Two vertical seams on a delivery robot's nose need backing, so that the edges of the skins stay level and no light shows through. At each seam a removable nose skin meets a side skin, with a 0.6 mm gap; both are grey ABS, 3 mm thick. On the inside the nose skin is bowed to a radius of 1,997 mm, and from the seam the side skin turns away at 67 mm. Steel and aluminium plates cross behind the seam every 340 mm, leaving 337 mm clear between them. The bottom and middle ones come within 1 mm of the skins. On the nose side other parts begin 11 mm from the seam. A thumb may press the nose skin's edge with 30 N. Two are needed per seam, 4,000 a year.

The backing has the same section all along, so I extrude it in the skins' grey ABS and saw it to length. Solvent cement then joins it to the side skin. The nose skin only rests on it and can still come off.

The strip is 18 mm wide, half on each side of the seam. That gives 9 mm to cement and 9 mm as a ledge, inside the 11 mm allowed. Its outer face follows both skins: the shallow bow on one half, the 67 mm corner on the other. A flat strip would stand off the corner.

It is 2 mm thick. If 30 N spreads over 50 mm of edge, the ledge bends at about 8 MPa, well within ABS. Being thicker than the 1 mm gap at the middle plate, it cannot run past it. So each piece is 290 mm long and sits between two plates. Alone, the strips would leave 50 mm of each seam open across the middle plate and about 24 mm at either end, where light would show through the 0.6 mm gap. So I cover these three lengths from inside with opaque film, 0.25 mm thick and 18 mm wide, cut to butt against the strips. Only the half on the side skin has adhesive, so the nose skin can still come off. The film goes on before the skins are fitted, and passes the middle plate with 0.75 mm to spare. It is cut from a roll; the program draws the strip.

The part in CadQuery (millimetres):

```python
"""Seam strip. Cemented to a side skin; the nose skin's edge lies on it.

Drawn in its place at the right-hand seam, y = 145. The origin is the middle of the robot's outline,
at half the strip's length; the nose points to -x and z is up. Turned end for end, it serves the left seam.
"""

import math
import cadquery as cq


def polar(radius, angle, centre=(0, 0)):
    return (centre[0] + radius * math.cos(math.radians(angle)), centre[1] + radius * math.sin(math.radians(angle)))


SKIN = 3
LENGTH, CORNER = 460, 70
WIDTH, BOW = 420, 2000
CORNER_Y = WIDTH / 2 - CORNER
BOW_X = LENGTH / 2 - BOW
BOW_ANGLE = math.degrees(math.asin(CORNER_Y / (BOW - CORNER)))
CORNER_X = polar(BOW - CORNER, BOW_ANGLE, (BOW_X, 0))[0]
NOSE_SEAM = 145
SEAM_STRIP = (2, 18, 290)  # past its ends, opaque film on the side skin covers the seam


def plan(inset=0):
    """The robot's outline from above."""
    r, x, y = CORNER - inset, LENGTH / 2 - inset, WIDTH / 2 - inset
    mid, tip = [polar(r, a, (CORNER_X, CORNER_Y)) for a in (45, BOW_ANGLE)]
    return (
        cq.Workplane("XY")
        .moveTo(-CORNER_X, y)
        .lineTo(CORNER_X, y)
        .threePointArc(mid, tip)
        .threePointArc((x, 0), (tip[0], -tip[1]))
        .threePointArc((mid[0], -mid[1]), (CORNER_X, -y))
        .lineTo(-CORNER_X, -y)
        .threePointArc((-mid[0], -mid[1]), (-tip[0], -tip[1]))
        .threePointArc((-x, 0), (-tip[0], tip[1]))
        .threePointArc((-mid[0], mid[1]), (-CORNER_X, y))
        .close()
    )


thick, width, length = SEAM_STRIP
strip = (
    plan(SKIN)
    .extrude(length / 2, both=True)
    .cut(plan(SKIN + thick).extrude(length / 2, both=True))
    .intersect(cq.Workplane("XY").box(CORNER, width, length).translate((-LENGTH / 2, NOSE_SEAM, 0)))
)

result = strip
```
